You are closing the rear of a welded, cranked column that carries a medical C-arm from the ceiling. Its two side plates are 226 mm apart. Put x = 0, z = 0 at the corner of the crank on the rear face. Below it the face runs straight down; above, it leans forward by 39 degrees to the column's top at z = 603.

A drive motor goes in from behind, low down; its top is at z = −733 and its cable rises above it. A plastic cover hides the column's foot up to z = −512. Six leads, the thickest 12 mm, must enter the column at z = −114 with their plugs on. The arm bends the column by up to 3.7 kN m. Indoors, painted. 120 a year.

One bent plate closes both straight lengths, so there is no weld across the crank, where the load turns. It is steel, 10 mm thick, laser-cut 226 mm wide to fit between the sides, and bent once by 39 degrees on a 12 mm inner radius.

With 12 mm sides and a like plate in front, 175 mm apart over their faces, the closed box has a section modulus of 475,000 mm³. The 3.7 kN m then gives 8 MPa, and 10 across the cable hole; the thickness is there for stiffness and sound corner welds.

The plate stops at z = −534. Its edge is hidden 22 mm inside the foot cover, and 199 mm stay open above the motor for hand and cable. A 70 mm hole at z = −114 passes the leads one after another with their plugs. The leads bend over its edges, and sharp from the laser these would chafe them, the motor's supply among them; so both edges are rounded to 2 mm while the plate is still flat. It is coated together with the welded column.

The part in OpenSCAD (millimetres):

```openscad
// Column back. The crank's corner on the rear face, the brief's x = 0, z = 0, lies at x = -1425, z = 1854 here; x points forward.

$fn = 96;
eps = 0.01;

SHIM_T = 1;

FLOOR_GAP = 50;  // under the C; heights count from the C's lowest point, and the room's floor lies this much lower
CEILING = 2850 - FLOOR_GAP;
RING_HEIGHT = 40;
RING_STEP = 12;
SPIGOT = 3;
RING_PLATE_T = 25;
RING_STACK = RING_HEIGHT + RING_STEP;
RING_BACK = RING_STACK - SPIGOT + RING_PLATE_T;  // the outer face of the plate that a ring is sunk into
TRACK_H = 93;
FIX_T = 12;
HANG_GAP = 14;  // under a track, to what hangs from it
RAIL_Z = CEILING - FIX_T - TRACK_H;
BEAM_Z = RAIL_Z - HANG_GAP - TRACK_H;
DECK_TOP = BEAM_Z - HANG_GAP;
CABLE_HOLE_D = 50;
SWIVEL_Z = DECK_TOP - RING_BACK;  // the slewing ring's seat on the column's head
LEAN = 39;  // of the crank, from the upright

// a welded box
COLUMN_HALF = 125;
COLUMN_SIDE_T = 12;
COLUMN_SKIN_T = 10;
COLUMN_BEND_R = 12;

COLUMN_BACK = -1425;
BACK_KNEE = 1854;
COLUMN_INSIDE = COLUMN_HALF - COLUMN_SIDE_T;
FLANGE_T = RING_PLATE_T - SPIGOT;
HEAD_PLATE_T = 20;
COLUMN_TOP = SWIVEL_Z - FLANGE_T - SHIM_T - HEAD_PLATE_T;
BACK_LOW = 1320;
BACK_HOLE_Z = 1740;
BACK_HOLE_EDGE = 2;  // the leads bend over the hole's rounded edges

function back_x(z) = COLUMN_BACK + max(z - BACK_KNEE, 0) * tan(LEAN);

function arc(centre, r, from, to, steps = 16) =
    [for (i = [0 : steps])
        let (a = from + (to - from) * i / steps)
        centre + r * [cos(a), sin(a)]];

// Sheet bent at the knee, drawn in x and z; the metal lies in front of the rear face.
module bent_strip(half, thickness, radius) {
    outer_r = radius + thickness;
    bend = [COLUMN_BACK + outer_r, BACK_KNEE - outer_r * tan(LEAN / 2)];
    top = [back_x(COLUMN_TOP), COLUMN_TOP];

    rotate([90, 0, 0])
        linear_extrude(height = 2 * half, center = true)
            polygon(concat(
                [top],
                arc(bend, outer_r, 180 - LEAN, 180),
                [[COLUMN_BACK, BACK_LOW], [COLUMN_BACK + thickness, BACK_LOW]],
                arc(bend, radius, 180, 180 - LEAN),
                [top + thickness * [cos(LEAN), -sin(LEAN)]]
            ));
}

// A bore down from z = 0 through a sheet, with both of its edges rounded.
module rounded_bore(d, depth, edge) {
    wide = d / 2 + edge;

    rotate_extrude()
        polygon(concat(
            [[0, -depth - eps], [wide, -depth - eps]],
            arc([wide, -depth + edge], edge, 270, 180),
            arc([wide, -edge], edge, 180, 90),
            [[wide, eps], [0, eps]]
        ));
}

difference() {
    bent_strip(COLUMN_INSIDE, COLUMN_SKIN_T, COLUMN_BEND_R);
    translate([COLUMN_BACK, 0, BACK_HOLE_Z])
        rotate([0, -90, 0])
            rounded_bore(CABLE_HOLE_D + 20, COLUMN_SKIN_T, BACK_HOLE_EDGE);
}
```
